- A removable cover over a robot's coupling unit. It keeps dirt out and comes off before the unit is lifted out.
- Datum: the coupling pin's axis; x runs across the robot.
- It lies in an opening of 394 × 120 mm between two 2 mm sheets, and should be level with them. Toward the robot's middle (+y) this is a lid, with 13 mm corner radii. From y = −31 mm outward it is the end cover's top, whose edge runs straight across and leaves the ends open to x = ±219 mm.
- Underneath, at one height: rail flanges that begin at x = ±194 mm, and two M5 threaded standoffs at (−32, 42) and (32, −42).
- Passing through: a 44 mm round guide at the centre, and a 14 mm sleeve at (−35, −31). On the sleeve sits an M8 hexagon head, 15 mm across its corners, which the lid must pass on its way out.
- The way out is straight up, through a deck window of 396 × 130 mm. Round lugs of 8 mm radius, centred at (±197, ±64), narrow its corners.
- No load beyond a hand. Quantity 120 a year.

A flat plate is enough, since all its supports are at one height. I take 2 mm aluminium, level with the sheets around it, laser cut and powder coated.

The way out sets the outline. At 392 × 118 mm the plate has 1 mm to the lid and to the end cover's edge, and 2 mm at each end of the deck window. Beside the end cover its ends stand freer. The rail flanges close that gap from below, all but a nick up to 6 mm wide at each of the two rounded corners. The window's lugs decide the corners: a square corner would run into them, as it lies only 5 mm from a lug's centre. With a 12 mm radius the plate passes each lug by 1.4 mm.

Its ends rest 2 mm on the rail flanges, and two M5 screws in the standoffs hold the middle. They stand on opposite sides of the guide, so the plate can't rock. Their holes are 6.6 mm, because standoffs and opening belong to different assemblies.

The guide's hole is 46 mm and the sleeve's 18 mm, so the lid drops over both without aiming.

CAD program (CadQuery, mm):

```python
"""Pin lid."""

import cadquery as cq

CLEAR = {3: 3.4, 4: 4.5, 5: 5.5, 6: 6.6, 8: 9, 10: 11}  # clearance holes; a hole of a thread's own size is tapped
SKIN = 2
PIN_LID, PIN_LID_R, PIN_LID_HOLES = (392, 118), 12, [(-32, 42), (32, -42)]  # it and the coupling unit lift out through the deck window
GUIDE_D = 44
RELEASE_AT = (-35, -31)
RELEASE_SLEEVE = 14


# About the pin; its ends lie on the rails
lid = (
    cq.Workplane("XY")
    .box(*PIN_LID, SKIN, centered=(True, True, False))
    .edges("|Z")
    .fillet(PIN_LID_R)
)
top = cq.Workplane("XY", origin=(0, 0, SKIN))
lid = (
    lid.cut(top.circle((GUIDE_D + 2) / 2).extrude(-SKIN))
    .cut(top.pushPoints([RELEASE_AT]).circle((RELEASE_SLEEVE + 4) / 2).extrude(-SKIN))
    .cut(top.pushPoints(PIN_LID_HOLES).circle(CLEAR[6] / 2).extrude(-SKIN))
)

result = lid
```
